- Hollow motor shaft of a robot's elbow joint; it drives the gear, the brake disc and an encoder ring.
- Datum: the joint housing's shoulder, z = 0, z toward the gear.
- Inside: a standing-clear fit round a 26 mm cable tube.
- Gear's cam: bore 33 mm with one flat, from z = 11 to 22, pressed on.
- Shaft seal: for a 34 mm shaft, z = 5 to 9.
- Bearings: bore 35 mm, z = -4 to 3 and -44.5 to -37.5. The front one locates the shaft both ways; the gear also thrusts to the rear.
- Magnet rotor: bore 37 mm, z = -30 to -10, bonded, 0.4 mm air gap.
- Brake disc: bore 33 mm with one flat; encoder ring: bore 33 mm with a set screw; both between z = -77 and -49.
- Duty: 3,333 rpm, 2.1 Nm peak. 1,000 a year.

The torque is tiny for this diameter: on the 33 mm end it gives under 1 MPa of shear. The cable tube and the bearings set the sizes. Hollow 42CrMo4 bar saves most of the boring and can be hardened where the seal runs.

The bore is 27 mm, 0.5 mm clear of the tube all round. From the 38.6 mm collar the diameters fall toward both ends, so rotor and rear bearing go on from behind and the front bearing from the gear's side. The seal's track is 34 mm, so that bearing passes over it without scratching it. At 5.9 m/s the track must be hard and ground.

The front bearing sits against the collar. A groove 1.6 mm wide just ahead of it takes a retaining ring, which holds the shaft when the gear thrusts to the rear. Flats 0.8 mm deep drive cam, brake disc and encoder ring and leave 2.2 mm of wall; keyways would cut deeper.

CAD program (build123d, mm):

```python
"""Medium rotor shaft."""

import math
from collections import namedtuple
from dataclasses import dataclass
from build123d import *

SEAM = 1  # gap between two links that turn on each other
PILOT_DEPTH = 3
PLAY = 0.04
LEAD_IN = 0.5


@dataclass(frozen=True)
class Unit:
    """One size of joint unit. Z points to the output; z = 0 is the housing's shoulder."""
    name: str
    gear: int  # catalogue size of the cup-type strain wave gear
    ratio: int
    rated: int  # Nm that motor and gear give without end
    peak: int  # Nm that they give for starting and stopping
    gear_d: float
    gear_h: float
    ring_h: float  # top of the crossed roller bearing's outer ring above the case
    tooth_h: float
    spline_d: float
    flex_d: float
    pilot_d: float  # bore that centres the cup on the torque sensor's hub
    hub_d: float
    hub_pcd: float
    hub_screw: int
    hub_screws: int
    mount_pcd: float
    out_pcd: float  # between the bearing's inner ring and the torque sensor's rim
    link_pcd: float  # between torque sensor and link
    mount_screw: int
    screw: int  # on the output side
    screws: int
    flange_t: float
    case_d: float
    stator_d: float
    stator_l: float
    rotor_d: float
    shaft_d: float
    tube_d: float
    tube_bore: float
    lead_notch: float
    lead_angles: tuple  # where the motor's leads leave the cap, and where the thermistor's plug stands
    pole: float  # width of the encoder rings' poles
    brake_d: float
    brake_l: float
    board_d: float
    post_pcd: float
    sensor_d: float
    sensor_neck: tuple  # outside, inside
    sensor_steps: tuple  # foot, neck, head
    spoke: tuple  # width, thickness
    window: tuple  # between two spokes: width, and the circle through its two centres
    shoulder_t: float
    link_t: float
    link_bore: float
    seal_d: float


MEDIUM = Unit("Medium", gear=32, ratio=160, rated=168, peak=250, gear_d=118, gear_h=51, ring_h=35, tooth_h=14, spline_d=95, flex_d=82,
              pilot_d=32, hub_d=51, hub_pcd=42, hub_screw=5, hub_screws=12, mount_pcd=110, out_pcd=77, link_pcd=77, mount_screw=4, screw=4, screws=16,
              flange_t=6, case_d=92, stator_d=76, stator_l=28, rotor_d=47, shaft_d=35, tube_d=26, tube_bore=22, lead_notch=7, lead_angles=(90, 58),
              pole=2, brake_d=71, brake_l=21, board_d=90, post_pcd=80, sensor_d=93, sensor_neck=(68, 63), sensor_steps=(4, 5, 7), spoke=(6, 1.4), window=(4.5, 57.4),
              shoulder_t=12, link_t=10, link_bore=60, seal_d=124)
BEARING_WIDTH = 7
RETAINER_GROOVES = {24: (22.9, 1.3), 34: (32.3, 1.6)}  # by shaft: root and width to DIN 471
SEAL_WIDTH = 4
CAP_T = 7
CAP_SPIGOT = 3.5
FLAT_DEPTH = 0.8
BRIM = 3
BOARD_T = 1.6
ENCODER_ROOM = 11
CAM_PRESS = 0.04
BRACKET_POST = 8
Levels = namedtuple("Levels", "top rim gear nose cam front bearing stator case_end cap_end brake_end shaft_end board carrier")


def levels(u):
    """Where the parts of a unit lie along its axis. The wave generator sits on the shaft from cam to nose."""
    gear, front = u.flange_t + u.gear_h, u.flange_t + BRIM
    top, bearing = gear + sum(u.sensor_steps), front - SEAL_WIDTH - 2
    cam, stator = front + 2, bearing - BEARING_WIDTH - 2
    case_end = stator - u.stator_l - 7
    brake_end = case_end - CAP_T - u.brake_l
    board = brake_end - ENCODER_ROOM
    return Levels(top, top - PILOT_DEPTH - SEAM, gear, cam + u.tooth_h - 3, cam, front, bearing, stator, case_end, case_end - CAP_T, brake_end,
                  board + 4, board, board - BOARD_T - BRACKET_POST)


def tan(degrees):
    return math.tan(math.radians(degrees))


def half_section(points):
    """Half section of a round piece from corners (radius, z). A third value is a chamfer there or, if negative, a fillet."""
    with BuildSketch() as sketch:
        with BuildLine():
            Polyline([p[:2] for p in points], close=True)
        make_face()
        for r, z, edge in (p for p in points if len(p) == 3):
            corner = sketch.vertices().sort_by_distance((r, z, 0))[0]
            chamfer(corner, edge) if edge > 0 else fillet(corner, -edge)
    return sketch.face()


def turned(points, at=Plane.XY):
    """A solid of revolution about the normal of a plane."""
    with BuildPart() as part:
        revolve(Plane.XZ * half_section(points), Axis.Z)
    return at * part.solid()


def slab(x0, x1, z0, z1, at=Plane.XY, half=120, draft=0):
    """A block across a link; draft leans its two ends inward."""
    lean = (z1 - z0) * tan(draft)
    side = Wire.make_polygon([(x0, -half, z0), (x1, -half, z0), (x1 - lean, -half, z1), (x0 + lean, -half, z1)])
    return at * Solid.extrude(Face(side), (0, 2 * half, 0))


def grooves_of(grooves, outside, at=Plane.XY):
    """Rings that turned grooves (root diameter, low side, width, and a radius if the corners have one) take away."""
    return [turned([(root / 2, low, *corner), (outside / 2 + 1, low), (outside / 2 + 1, low + width), (root / 2, low + width, *corner)], at)
            for root, low, width, *radius in grooves for corner in [[-r for r in radius]]]


def hub_seat(u):
    """Diameter of the rotor shaft's two ends."""
    return u.shaft_d - 2


def seal_track(u):
    return u.shaft_d - 1


def shaft_section(u):
    """The seal's track is smaller than the journal, so that the bearing passes clear over it."""
    z, r, hole = levels(u), u.shaft_d / 2 + 0.005, u.tube_d / 2 + 0.5  # journals k5
    cam, track, rotor, brake = (hub_seat(u) + CAM_PRESS) / 2, seal_track(u) / 2, (u.shaft_d + 2 - PLAY) / 2, (hub_seat(u) - PLAY) / 2
    return [(hole, z.nose), (cam, z.nose, LEAD_IN), (cam, z.cam), (track, z.cam, 0.2), (track, z.bearing), (r, z.bearing, 0.3), (r, z.bearing - BEARING_WIDTH),
            (u.shaft_d / 2 + 1.8, z.bearing - BEARING_WIDTH), (u.shaft_d / 2 + 1.8, z.stator - 4), (rotor, z.stator - 4), (rotor, z.case_end + CAP_SPIGOT, 0.3),
            (r, z.case_end + CAP_SPIGOT), (r, z.cap_end + 2, 0.3), (brake, z.cap_end + 2), (brake, z.shaft_end, 0.3), (hole, z.shaft_end)]


def shaft_grooves(u):
    """For the ring that holds the front bearing against its shoulder when the gear thrusts the rotor to the rear."""
    root, width = RETAINER_GROOVES[seal_track(u)]
    return [(root, levels(u).bearing, width)]


def shaft_flats(u):
    """Distance from the axis, and the two stretches: one drives the wave generator, one the brake disc and the encoder ring."""
    z = levels(u)
    return hub_seat(u) / 2 - FLAT_DEPTH, [(z.cam, z.nose + 3), (z.shaft_end - 3, z.cap_end)]


u = MEDIUM

height, stretches = shaft_flats(u)
with BuildPart() as part:
    revolve(Plane.XZ * half_section(shaft_section(u)), Axis.Z)
    add(grooves_of(shaft_grooves(u), u.shaft_d), mode=Mode.SUBTRACT)
    add([slab(-u.shaft_d, -height, low, high) for low, high in stretches], mode=Mode.SUBTRACT)

result = part.part
```
